Where a desk lamp's upper joint screws on the arm, it is first turned until its pivot is parallel to the lower one and must then be held at that angle; this part does the holding, 4,000 a year. The arm is 12.7 mm tube with 20 threads per inch, the thread runs on for 11.5 mm below the joint's flat lower face, which is 16 mm across, and cloth tape 0.9 mm thick covers the tube below. A sideways push on the shade can twist the joint on the arm with about 1.4 N m, and the part is in plain view, so tightening it should leave no flats or tool marks.

A ring threaded right through works as a lock nut: run up the arm and tightened against the joint, it jams both threads at any angle.

It is 9.5 mm long, which gives seven full turns of thread and leaves 2 mm of the arm's thread free for backing off during alignment. The outside is 16.5 mm, so it just covers the joint's 16 mm face and hides the end of the tape, which is about 14.5 mm across.

For tightening there is a single 3 mm hole in one side, for a pin spanner. The rest of the ring stays round and smooth. The outer edges have a 0.4 mm chamfer.

Free-cutting steel 11SMnPb30 is turned, drilled and tapped from bar, then tumbled and blackened.

CAD program (CadQuery, mm):

```python
"""Ferrule: its lower end is at z = 0, and its top, at z = FERRULE_H, meets the joint's lower face."""

import cadquery as cq

ARM_D = 12.7
FERRULE_D, FERRULE_H, FERRULE_CHAMFER = 16.5, 9.5, 0.4
SPANNER_HOLE = 3  # in one side, for the pin spanner

ferrule = (
    cq.Workplane("XY")
    .circle(FERRULE_D / 2)
    .extrude(FERRULE_H)
    .edges("%CIRCLE")
    .chamfer(FERRULE_CHAMFER)
    .faces(">Z")
    .workplane()
    .hole(ARM_D)
)
spanner_hole = (
    cq.Workplane("ZX", origin=(0, 0, FERRULE_H / 2))
    .circle(SPANNER_HOLE / 2)
    .extrude(FERRULE_D)
)

result = ferrule.cut(spanner_hole)
```
